One end of a strong compression spring bears on a milled seat inside a cast-aluminium cam. The cam twists 28 degrees against the spring's other end on every shift of the transmission, so the spring wants to turn on its seat. Please give it something to turn on.

The seat is flat between a 55.5 mm spigot, 6 mm long, and a 76 mm outer wall. The same spigot centres the spring, so leave it most of its length. Six 6.5 mm tool holes on a 62.5 mm circle break through the seat. The spring is 69 mm outside and 56 mm inside, and pushes with 780 to 1,240 N.

Dry and dusty, -30 to 100 C; 20,000 a year.

A ground wire end turning on bare aluminium would dig in, and here it would also catch on the edges of six holes. A thin hard ring covers both seat and holes and gives the wire a smooth face.

It is stamped from spring steel, tumbled and blackened. The bore is 55.7 mm, 0.1 mm clear of the spigot on each side, so the spigot centres it. The outside is 72 mm: 1.5 mm beyond the spring all round, and 2 mm short of the seat's wall.

The seat backs it almost everywhere, so 1 mm of thickness is enough to bridge the 6.5 mm holes. That leaves 5 mm of the spigot inside the spring.

The part in OpenSCAD (millimetres):

```openscad
// Slip washer.

$fn = 192;

SLIP_WASHER = [72, 55.7, 1];  // outside diameter, inside diameter, height

module ring(outside, inside, height) {
    linear_extrude(height = height)
        difference() {
            circle(d = outside);
            circle(d = inside);
        }
}

ring(SLIP_WASHER[0], SLIP_WASHER[1], SLIP_WASHER[2]);
```
